We need the first gear in the drive of a robot vacuum's main brush: the one on the motor's shaft. The shaft is steel, 2.3 mm across, knurled, and ends 7.6 mm above the motor's face. The wall that the motor is screwed to takes up the first 2 mm. Screw heads stand up to 4.1 mm high, no nearer than 5.5 mm to the shaft's axis.

The mating gear is nylon: module 0.5, 20°, 40 teeth, profile shift -0.35, at a centre distance of 13 mm. Its teeth lie from 3.9 to 7.1 mm above the motor's face. The motor runs at 11,000 rpm and gives at most 0.025 N m when the brush jams. The case is closed and greased, and warm from the motor. It should run quietly. Yearly need: 300,000.

Module and centre distance settle the tooth count: 2 × 13 / 0.5 - 40 = 12. So few teeth would be undercut, which a shift of at least 0.30 avoids. I use +0.35, the opposite of the mate's, and the centre distance stays as it is.

In a jam the teeth carry 0.025 / 0.003 = 8 N. Over the mate's 3.2 mm that is about 17 MPa at the root, which acetal can take for short spells. Acetal on nylon also wears little in grease and runs quieter than metal, and moulded gears are cheap in this number.

The pinion is 4 mm wide, from 3.6 to 7.6 on the shaft, so it overlaps the mate on both sides. Its bore is 2.24, a press fit that the knurl bites into. Between bore and tooth root 1.4 mm remains. At 7.3 mm across the tips it clears the screw heads.

The model, in FreeCAD:

```python
"""Brush pinion. Its lower face lies on z = 0, which is 3.6 mm above the motor's face; the shaft's free end is up."""

from math import acos, cos, degrees, pi, radians, sin, tan
import FreeCAD as App
import Part
from FreeCAD import Vector


def toward(at, length, angle):
    return at[0] + length * cos(radians(angle)), at[1] + length * sin(radians(angle))


FINE = 0.5
SHIFT = 0.35
PINION = 12
BRUSH_SHAFT = 2.3


def outline(*points):
    """A closed outline through (x, y) points; (x, y, "arc") is the middle of an arc between its neighbours."""
    ring = [points[-1], *points, points[0]]
    sides = []
    for before, here, after in zip(ring, ring[1:], ring[2:]):
        if len(after) == 3:
            continue
        a, b, c = [Vector(p[0], p[1], 0) for p in (before, here, after)]
        side = Part.Arc(a, b, c) if len(here) == 3 else Part.LineSegment(b, c)
        sides.append(side.toShape())
    return Part.Face(Part.Wire(sides))


def teeth(module, count, shift=0):
    """A spur gear of 20 degrees, with backlash for moulding; its first tooth points along +x."""
    pitch, angle = module * count / 2, radians(20)
    base, tip, root = pitch * cos(angle), pitch + module * (0.95 + shift), pitch - module * (1.25 - shift)
    involute = lambda a: tan(a) - a
    half = lambda r: degrees((pi / 2 + 2 * shift * tan(angle) - 0.1) / count + involute(angle) - involute(acos(min(base / r, 1))))
    middle, points = max(pitch + module * shift, base + 0.1), []
    for turn in (360 * k / count for k in range(count)):
        flank = lambda r, way: toward((0, 0), r, turn + way * half(r))
        points += [flank(root, -1), (*flank(middle, -1), "arc"), flank(tip, -1), flank(tip, 1), (*flank(middle, 1), "arc"), flank(root, 1)]
    return outline(*points)


shaft = BRUSH_SHAFT

pinion = teeth(FINE, PINION, SHIFT).extrude(Vector(0, 0, 4))
pinion = pinion.cut(Part.makeCylinder(shaft / 2 - 0.03, 6, Vector(0, 0, -1)))

result = pinion
Part.show(result)
```
